- Holds one end of a gas spring that balances a lifting head. The same piece must serve at both ends: 200 a year.
- Datum: the seating face, and the face that the spring's ball stud is clamped to, at right angles to it.
- Ball stud: M8, 16.5 mm of thread, with a nut. Its axis is 17 mm above the seat; the ball's middle is 13 mm out from the stud face.
- Lower seat: steel floor with two M5 threads, 22 mm behind the stud face and 15 mm apart.
- Upper seat: a 3 mm aluminium flange with 5.5 mm holes in the same pattern. Its screws come from the far side.
- Load: 120 N, straight into the seat below and along the seat above, parallel to the stud face.
- Indoors, with occasional damp.

A simple L does both jobs: a foot for the seat and a web for the stud. Each leg is 30 mm and the width is 30 mm. Stainless sheet needs no coating, and one fold after laser cutting makes it.

The ball overhangs the web's middle by 14.5 mm. At the lower end, 120 N bends the web with 120 × 14.5/(30 × 3²/6) = 39 MPa, so 3 mm is ample. At the upper end the same force twists it, at about 19 MPa.

The two foot holes are 6.4 mm. Below, an M5 screw passes through, its head covering the hole. Above, the same holes take pressed M5 nuts, so nobody has to hold a nut behind the flange. They must be the hardened kind for stainless sheet: ordinary ones are too soft to grip in it. One drawing therefore covers both ends.

The stud's hole is 8.5 mm, and the web's free corners are rounded to 10 mm.

The model, in CadQuery:

```python
"""Spring anchor."""

import cadquery as cq

SIDES = (-1, 1)
CLEAR = {3: 3.4, 4: 4.5, 5: 5.5, 8: 8.5}  # clearance holes
CLINCH = {3: (4.2, 6.3, 1.5), 4: (5.4, 7.9, 2), 5: (6.4, 8.7, 2)}  # shank, body, height

BALL_STUD = (8, 16.5, 11)
ANCHOR_T, ANCHOR_W, ANCHOR_WEB, ANCHOR_FOOT, ANCHOR_EYE = 3, 30, 30, 30, 17
ANCHOR_SEATS = [(-22, s * 7.5) for s in SIDES]

t = ANCHOR_T
anchor = (
    cq.Workplane("XZ")
    .moveTo(-ANCHOR_FOOT, 0)
    .lineTo(-2 * t, 0)
    .tangentArcPoint((0, 2 * t), relative=False)
    .lineTo(0, ANCHOR_WEB)
    .lineTo(-t, ANCHOR_WEB)
    .lineTo(-t, 2 * t)
    .tangentArcPoint((-2 * t, t), relative=False)
    .lineTo(-ANCHOR_FOOT, t)
    .close()
    .extrude(ANCHOR_W / 2, both=True)
    .edges("|X and >Z")
    .fillet(ANCHOR_W / 3)
)
anchor = anchor.cut(cq.Workplane("XY").pushPoints(ANCHOR_SEATS).circle(CLINCH[5][0] / 2).extrude(t))
anchor = anchor.cut(cq.Workplane("YZ", origin=(0, 0, ANCHOR_EYE)).circle(CLEAR[BALL_STUD[0]] / 2).extrude(-t))

result = anchor
```
